This pin carries two links, each 3.6 mm thick with a 6.4 mm bore, at the end of a finger linkage. Between them sits either a finger loop's head, 22.1 mm wide with a 6.4 mm bore, or a slotted plate whose slot is 6.6 to 7.6 mm wide, in which the pin slides and leans. Each end takes a 3.5 x 12 mm tapping screw on a washer 11 mm across and 0.8 mm thick, and the stack needs 0.5 mm of end float with both screws tight. At worst a 10 N push acts on it at the end of a 46 mm lever. It runs dry against ABS, and 200 are used each year.

Adding up the stack gives the length: 22.1 + 2 × 3.6 + 0.5 = 29.8 mm. The washers then seat on the pin's ends and nothing is clamped.

At 6 mm across, the screw leaves only 1.25 mm of wall beside its thread. A printed pin could split there between layers, so I saw it from acetal rod, which has none and slides well on ABS. The pilots are 3 mm wide, 0.85 of the thread, to keep the splitting force low. Their mouths are countersunk to 3.6 mm, so that the screw starts straight. This wall is still the first thing to try on a sample.

The pilots are 12.3 mm deep, and 3.4 mm of solid rod remains between their points. If the whole 460 N mm reaches a threaded section, the stress is 460 / 18.8 mm³ = 24 MPa, which acetal bears. Tumbling breaks the edges.

The model, in build123d:

```python
"""Link pin. A plain pin along z that takes a screw in each end."""

import math
from build123d import *

PILOT_D, PILOT_DEPTH, DRILL_POINT = 3, 12.3, 118  # every pilot takes an ST3.5, at 0.85 d against splitting
END_FLOAT = 0.5  # along each pivot, with its screws tight
LEAD_IN = 0.3
LINK_T = 3.6
CUBE = 18  # a block that holds the links' other ends apart
SPACER_T = 1.8  # a spacer on each side of that block
STUB_END = CUBE / 2 + SPACER_T + LINK_T + END_FLOAT  # from the pin's middle to each end; a tight screw leaves the link free
PIN_D = 6
PILOT_MOUTH = 3.6  # countersunk past the thread, so that the screw starts straight and leaves the end whole
PIN_LENGTH = 2 * STUB_END
UP, DOWN, RIGHT, LEFT = STUBS = [Rot(0, angle, 0) for angle in (0, 180, 90, -90)]
BELOW = (Align.CENTER, Align.CENTER, Align.MAX)


def pilot(face, diameter=PILOT_D, depth=PILOT_DEPTH):
    """A drilled pilot for a screw, into a face of the piece in hand."""
    point = diameter / 2 / math.tan(math.radians(DRILL_POINT / 2))
    with Locations(face):
        Cylinder(diameter / 2, depth, align=BELOW, mode=Mode.SUBTRACT)
        with Locations((0, 0, -depth)):
            Cone(0, diameter / 2, point, align=BELOW, mode=Mode.SUBTRACT)


def pin_pilot(face, diameter=PILOT_D, depth=PILOT_DEPTH, mouth=PILOT_MOUTH):
    """The countersunk pilot in a pin's end."""
    pilot(face, diameter, depth)
    with Locations(face):
        Cone(0, mouth / 2, mouth / 2, align=BELOW, mode=Mode.SUBTRACT)


with BuildPart() as rod:
    Cylinder(PIN_D / 2, PIN_LENGTH)
    chamfer(rod.edges().filter_by(GeomType.CIRCLE), LEAD_IN)
    for end in (UP, DOWN):
        pin_pilot(end * Pos(0, 0, PIN_LENGTH / 2))

result = rod.part
```
